Design the upper plate of a quadcopter's hub. Datum is the frame's centre, x across, y forward.

Under it lie four arms, 20 mm wide and 4 mm thick, at 45° to the axes, with a 4 mm spacer between them; a 2 mm plate closes the underside. Each arm has M3 bolts at radius 38.5 on its centre line and at radius 45.5, 5.5 to either side. Speed controllers start at radius 52. Each arm lifts with 8.4 N at radius 100.

Two upright plates, 2.0 mm thick, stand on top at x = ±21. Their tabs, 6.5 mm long, pass down through at y = ±21.75, and an M3 screw comes up into each at y = 0. The circuit boards' M3 screws sit 30.5 mm square. A receiver, 22 × 37 mm, hangs between them, long side forward. Keep it light and cheap; 1,000 a year.

The arms' lift is shared with the lower plate, so this one can be thin. At the inner bolt an arm's moment is 8.4 × 61.5 = 517 N mm. Over the 5.8 mm between the two plates' middles that is 89 N, or about 4 MPa in a 1.6 mm stub less its two outer bolt holes. Phenolic laminate of 1.6 mm does it at low cost, drilled and routed.

The outline is a stubby X with 20 mm stubs ending at radius 50, short of the controllers. A 52 × 56 mm waist carries the upright plates' slots. These are 0.15 mm wider and longer than the tabs, with round corner reliefs so that square tabs seat.

The receiver's opening is a cross, 24 × 40 mm and 29 × 24 mm. It leaves four lugs for the boards' screws, with 1.65 mm of wall between hole and opening.

The model, in build123d:

```python
"""Top plate."""

import math
from build123d import *

TOP_T = 1.6
SIDE_T = 2.0
PLAY = 0.15  # of a tab in its slot
RELIEF_D = 1.2  # round corner reliefs, which let a square edge seat in a routed corner
LEAD_IN = 0.3  # chamfer on the arms' bolt holes and the tab slots, in the upper face
M3_HOLE = 3.2  # ISO 273, fine series
ARM_ANGLES = (45, 135, 225, 315)
ARM_W = 20.0
INNER_BOLT_R, OUTER_BOLT_R, OUTER_BOLT_PITCH = 38.5, 45.5, 11.0
STUB_R = 50.0
WAIST_W, WAIST_L, WAIST_BLEND = 52.0, 56.0, 10.0
STACK_PITCH = 30.5  # standard 30.5 x 30.5 M3 stack of 36 mm boards; on 5 mm spacers they clear the nuts in the upright plates
BAY_W, BAY_L = 24.0, 40.0  # receiver bay in the top plate, fore and aft
BAY_CROSS_W, BAY_CROSS_L = 29.0, 24.0  # its wider middle, between the stack's lugs
BAY_R, LUG_R = 2.0, 1.2
TOWER_W = 40.0  # inside
FOOT_L = 50.0
TAB_L = 6.5
SIDE_X = (TOWER_W + SIDE_T) / 2
TAB_Y = (FOOT_L - TAB_L) / 2


def polar(radius, angle, centre=(0, 0)):
    return (centre[0] + radius * math.cos(math.radians(angle)), centre[1] + radius * math.sin(math.radians(angle)))


def square_of(width, length):
    return [(sx * width / 2, sy * length / 2) for sx, sy in ((1, 1), (-1, 1), (-1, -1), (1, -1))]


def corners_at(sketch, points):
    return [sketch.vertices().sort_by_distance((*point, 0))[0] for point in points]


def round_the_frame(points):
    """Points of one arm, at all four."""
    return [polar(across, angle + 90, polar(along, angle)) for angle in ARM_ANGLES for along, across in points]


ARM_BOLTS = [(INNER_BOLT_R, 0), (OUTER_BOLT_R, OUTER_BOLT_PITCH / 2), (OUTER_BOLT_R, -OUTER_BOLT_PITCH / 2)]
FRAME_BOLTS = round_the_frame(ARM_BOLTS)
STACK_HOLES = square_of(STACK_PITCH, STACK_PITCH)
TOWER_SCREWS = [(-SIDE_X, 0), (SIDE_X, 0)]
TAB_SLOTS = square_of(2 * SIDE_X, 2 * TAB_Y)


def centre_outline():
    """The stubby X that the three centre plates share."""
    with BuildSketch() as outline:
        for angle in ARM_ANGLES[:2]:
            Rectangle(2 * STUB_R, ARM_W, rotation=angle)
        Rectangle(WAIST_W, WAIST_L)
        fillet([v for v in outline.vertices() if math.hypot(v.X, v.Y) < STUB_R], WAIST_BLEND)
    return outline.sketch


def relieved_slot(width, length):
    """A slot with a round relief in its long sides at each corner."""
    with BuildSketch() as slot:
        Rectangle(width, length)
        with Locations(square_of(width, length - RELIEF_D)):
            Circle(RELIEF_D / 2)
    return slot.sketch


def upper_rims(part):
    """The edges of all openings in a plate's upper face."""
    return [edge for wire in part.faces().sort_by(Axis.Z)[-1].inner_wires() for edge in wire.edges()]


outline, tab_slot = centre_outline(), relieved_slot(SIDE_T + PLAY, TAB_L + PLAY)
with BuildPart() as plate:
    extrude(outline, amount=TOP_T)
    with BuildSketch():
        with Locations(TAB_SLOTS):
            add(tab_slot)
    extrude(amount=TOP_T, mode=Mode.SUBTRACT)
    chamfer(upper_rims(plate), LEAD_IN)
    with BuildSketch() as bay:
        RectangleRounded(BAY_W, BAY_L, BAY_R)
        RectangleRounded(BAY_CROSS_W, BAY_CROSS_L, LUG_R)
        fillet(corners_at(bay, square_of(BAY_W, BAY_CROSS_L)), LUG_R)
    extrude(amount=TOP_T, mode=Mode.SUBTRACT)
    with Locations(STACK_HOLES + TOWER_SCREWS):
        Hole(M3_HOLE / 2)
    with Locations([(x, y, TOP_T) for x, y in FRAME_BOLTS]):
        CounterSinkHole(M3_HOLE / 2, M3_HOLE / 2 + LEAD_IN, counter_sink_angle=90)

result = plate.part
```
